Right side member for a ladder's lower section; 60,000 a year, used in rain. Datum: its centreline, level with the top rung.

- A box rail 25 wide and 55 deep slides in it, staying straight, its middle 2.5 mm inward of datum. Its lower end is 217 mm below datum at the longest setting and 1,057 at the shortest. Fasteners stand 1.2 mm proud of its outer face, over 46 mm of its depth. At the shortest setting, the hinge on its upper end leaves this member room up to 89 mm above datum.
- Rungs meet the climbing face at 0, 280, 560 and 840 mm down. A 25 mm strip crosses the back at 0.
- A 14 mm pin passes through the outer side, 4.2 mm above datum.
- The floor point is 1,082 mm down and 157 mm outward. The foot takes the member's end 30 mm above it, with a 5 mm rivet at 46 mm.
- Braces take 5 mm rivets: front at 883 and 1,009 down, back at 922.

Bending reaches 200 N·m at the second rung.

The sliding rail stays straight while the foot stands 157 mm further out, so this member has to let go of it on the way down. An open channel does; a closed tube would trap it.

The channel is extruded in aluminium, 64 mm deep with 4 mm flanges, which leaves the rail 0.5 mm of play front and back. The 2 mm web steps out by 1.5 mm over a 45 mm band, to clear the proud fasteners.

The knee is 190 mm down, between the first two rungs, so the bend stays away from their welds. From there 10 degrees gives 892 × tan 10° = 157 mm. A bend radius of 300 mm is gentle for a section 27.5 mm wide.

Plain bending is 200 N·m / 6,600 mm³ = 30 MPa; beside the welds an estimated 114 MPa is to be tested. The flanges are thick because welding the rungs softens them. The rail is bent, drilled and welded in T4, then aged to 6061-T6 with its frame.

The part in FreeCAD (millimetres):

```python
"""Right outer rail."""

import FreeCAD as App
import Part
from FreeCAD import Vector
from math import cos, radians, sin, tan

PITCH = 280
RUNGS = 4
PLAY = 0.5
RIVET_HOLE = 5.1
RIVET_PASS = 5.5
RAIL_D = 55
CORE_WALL = 1.5
CORE_FIT = 0.2
CORE = 25
CHANNEL_W, BAND_W, BAND_H = 26, 45, 1.5
FLANGE = 4
WEB = 2
CHANNEL_D = RAIL_D + 2 * (PLAY + FLANGE)
BAND_X = CHANNEL_W / 2 + BAND_H
CHANNEL_TOP, KNEE, KNEE_R, FLARE, LEG = 68, 190, 300, 10, 242
LOWEST = (RUNGS - 1) * PITCH
GUSSET_DROPS = (43, 169)
STRUT_DROP = 82
FOOT_RIVET = 46
FOOT_SEAT = 30
PIN_D = 14
PIN_HOLE = 15
PIN_RISE = (CORE - PIN_D) / 2 + CORE_FIT - CORE_WALL


def spread(drop):
    """How far the flange's middle has flared out, so far below the top outer rung."""
    return max(drop - KNEE, 0) * tan(radians(FLARE))


def placed(x, y, z, axis=Vector(0, 0, 1), angle=0):
    return App.Placement(Vector(x, y, z), App.Rotation(axis, angle))


def leg(drop):
    """A frame on the right outer rail, with z up the rail."""
    return placed(spread(drop), 0, -drop, Vector(0, 1, 0), -FLARE * (drop > KNEE))


def rounded(corners):
    """An outline through corners (x, y, radius)."""
    points = [Vector(x, y, 0) for x, y, r in corners]
    arcs = []
    for i, (x, y, r) in enumerate(corners):
        point = points[i]
        back = (points[i - 1] - point).normalize()
        ahead = (points[(i + 1) % len(points)] - point).normalize()
        inward = (back + ahead).normalize()
        half = back.getAngle(ahead) / 2
        arcs.append((point + back * (r / tan(half)),
                     point + inward * (r / sin(half) - r),
                     point + ahead * (r / tan(half))))
    edges = []
    for i, (start, middle, end) in enumerate(arcs):
        edges.append(Part.LineSegment(arcs[i - 1][2], start).toShape())
        if corners[i][2]:
            edges.append(Part.Arc(start, middle, end).toShape())
    return Part.Face(Part.Wire(edges))


def channel_section():
    """The band along the web clears the fasteners that stand proud of the sliding rail."""
    x, y, band = CHANNEL_W / 2, CHANNEL_D / 2, BAND_W / 2
    side = [(x + BAND_H, band + 0.5, 2), (x, band + 3, 2), (x, y, 3), (-x, y, 0.8), (-x, y - FLANGE, 0.8),
            (x - WEB, y - FLANGE, 1), (x - WEB, band + 2, 0), (x + BAND_H - WEB, band - 0.5, 0)]
    return rounded(side + [(u, -v, r) for u, v, r in reversed(side)])


FLOOR_POINT = leg(LOWEST + LEG)
CHANNEL_HOLES = [  # on the outer face, z pointing out; diameter
    (placed(BAND_X, 0, PIN_RISE, Vector(0, 1, 0), 90), PIN_HOLE),
    (FLOOR_POINT * placed(BAND_X, 0, FOOT_RIVET, Vector(0, 1, 0), 90), RIVET_HOLE),
    (leg(LOWEST + STRUT_DROP) * placed(0, CHANNEL_D / 2, 0, Vector(1, 0, 0), -90), RIVET_PASS),
    *[(leg(LOWEST + drop) * placed(0, -CHANNEL_D / 2, 0, Vector(1, 0, 0), 90), RIVET_PASS)
      for drop in GUSSET_DROPS]]

bend = KNEE_R * tan(radians(FLARE / 2))  # from the knee's corner to either end of its arc
foot = FLOOR_POINT * placed(0, 0, FOOT_SEAT)
bend_top = Vector(0, 0, -KNEE + bend)
bend_end = Vector(bend * sin(radians(FLARE)), 0, -KNEE - bend * cos(radians(FLARE)))

section = channel_section()
upper = section.translated(bend_top).extrude(Vector(0, 0, CHANNEL_TOP - bend_top.z))
knee = section.translated(bend_top).revolve(bend_top + Vector(KNEE_R, 0, 0), Vector(0, -1, 0), FLARE)
lower = section.extrude(Vector(0, 0, (bend_end - foot.Base).Length))
lower.Placement = foot
rail = upper.multiFuse([knee, lower])

for place, d in CHANNEL_HOLES:
    inward = place.Rotation.multVec(Vector(0, 0, -1))
    rail = rail.cut(Part.makeCylinder(d / 2, FLANGE + 1, place.Base, inward))

result = rail.removeSplitter()
Part.show(result)
```
